Under a robot's 12 kg battery goes a support that keeps it from sliding along the robot. Positions are from the battery's centre, x along the robot.

- Battery: 180 long (x), 300 wide, 150 high, with rounded edges.
- It stands on a flat deck with four M5 nuts at x −2 and 34, y ±167.
- A strap 60 wide, centred on x 16, goes over the battery and shares those four screws. It holds the battery sideways and down.
- With the strap off, the battery is lifted and drawn out along x. There are 30 of free height above it.
- Bumps of up to 3 g along x.
- Dry; 50 a year; sizes in mm.

Only sliding along x is left to stop, so the tray is a shallow channel: a floor with a lip at each end. It is 2 mm aluminium 5052, laser cut and bent twice.

The lips are 184 mm apart inside, which leaves 2 mm at each end of the battery. They stand 20 mm above the floor. The battery is lifted over one of them to come out, and 30 mm are free.

At 3 g the battery pushes with 353 N. Even if all of it acts at the top of a lip, the 240 mm wide sheet bends with 44 MPa, against a yield of about 190.

The floor is 240 mm wide, narrower than the battery. Only an arm 60 mm wide reaches out under the strap, 354 mm from tip to tip, with four 5.5 mm holes. The strap's screws clamp both, so the tray needs none of its own.

The part in CadQuery (millimetres):

```python
"""Battery tray."""

import cadquery as cq

THIN = 2
BATTERY_L = 180
BATTERY_W = 300
STRAP_X = 16
STRAP_W = 60
STRAP_FOOT = 26
CLEAR = {3: 3.4, 4: 4.5, 5: 5.5, 6: 6.6, 8: 9}  # ISO 273 medium
BASE = (True, True, False)

length = BATTERY_L / 2 + 2 * THIN
width = BATTERY_W - 60
height = 22

inside = (
    cq.Workplane("XY", origin=(0, 0, THIN))
    .box(2 * (length - THIN), width, height - THIN, centered=BASE)
    .edges("|Y and <Z")
    .fillet(THIN)
)
strap = cq.Workplane("XY", origin=(STRAP_X, 0, 0)).box(
    STRAP_W, BATTERY_W + 2 * STRAP_FOOT + 2, THIN, centered=BASE
)
strap_holes = (
    cq.Workplane("XY", origin=(STRAP_X, 0, 0))
    .rarray(STRAP_W - 24, BATTERY_W + STRAP_FOOT + 8, 2, 2)
    .circle(CLEAR[5] / 2)
    .extrude(THIN)
)

result = (
    cq.Workplane("XY")
    .box(2 * length, width, height, centered=BASE)
    .edges("|Y and <Z")
    .fillet(2 * THIN)
    .cut(inside)
    .union(strap)
    .cut(strap_holes)
)
```
